- Brings water from the bottom of a glass bottle up to a hand pump.
- Datum: the bottle's inner floor, at its centre.
- Pump end: a round socket of 3.91 mm with a sealing bead of 3.75 mm inside. It opens downward at 123.8 mm and ends in a stop at 131.8 mm.
- Bottle end: should reach almost to the floor, but must still draw water if it touches the glass. The floor is flat, and the bottle is 87.4 mm wide inside, with a 4 mm radius where the wall meets the floor.
- Flow: 0.76 ml for each return stroke of about half a second, under suction, so the tube may not collapse.
- Stays in tap water for years. It is pushed in by hand and held by its own grip.
- 100,000 a year.

This is a plain length of extruded LDPE tube, cut to size. LDPE is soft enough to push into a socket 0.09 mm smaller than itself and to close round the bead, and water doesn't harm it.

The tube is 4 mm outside with a 2.4 mm bore. The 0.8 mm wall is thick for its size and resists the suction. The bore has 4.5 mm² of section, so 0.76 ml in half a second moves at only 0.34 m/s.

Its longest side is 129.3 mm, which leaves the tip 2.5 mm above the floor when the top is against its stop. The lower end is cut at 45°, so the opening can't lie flat on the glass and shut. The price is about 33 ml of water left behind: the upper edge of the bore is 5.7 mm above the floor at the cut, and the tube starts to draw air there.

The part in CadQuery (millimetres):

```python
"""Dip tube, upright. The origin is on its axis, in the middle of the slanted cut, 4.5 mm above the bottle's inner floor."""

import cadquery as cq

HEAD_Z = 135  # underside of the pump's body; this and FLOOR_Z are heights above the table that the bottle stands on
FLOOR_Z = 6.5
CASE_T = 1.2
SKIRT_H = 3.5
TUBE_D = 4
TUBE_BORE = 2.4
TUBE_GRIP = 8
TUBE_GAP = 2.5
TUBE_TOP = HEAD_Z - CASE_T - SKIRT_H + TUBE_GRIP
TUBE_L = TUBE_TOP - FLOOR_Z - TUBE_GAP - TUBE_D / 2

# everything below the 45 degree plane z = x
below = (
    cq.Workplane("XZ")
    .polyline([
        (-2 * TUBE_D, -2 * TUBE_D),
        (2 * TUBE_D, -2 * TUBE_D),
        (2 * TUBE_D, 2 * TUBE_D),
    ])
    .close()
    .extrude(TUBE_D, both=True)
)

tube = (
    cq.Workplane("XY", origin=(0, 0, TUBE_L))
    .circle(TUBE_D / 2)
    .circle(TUBE_BORE / 2)
    .extrude(-TUBE_L - TUBE_D)
    .cut(below)
)

result = tube
```
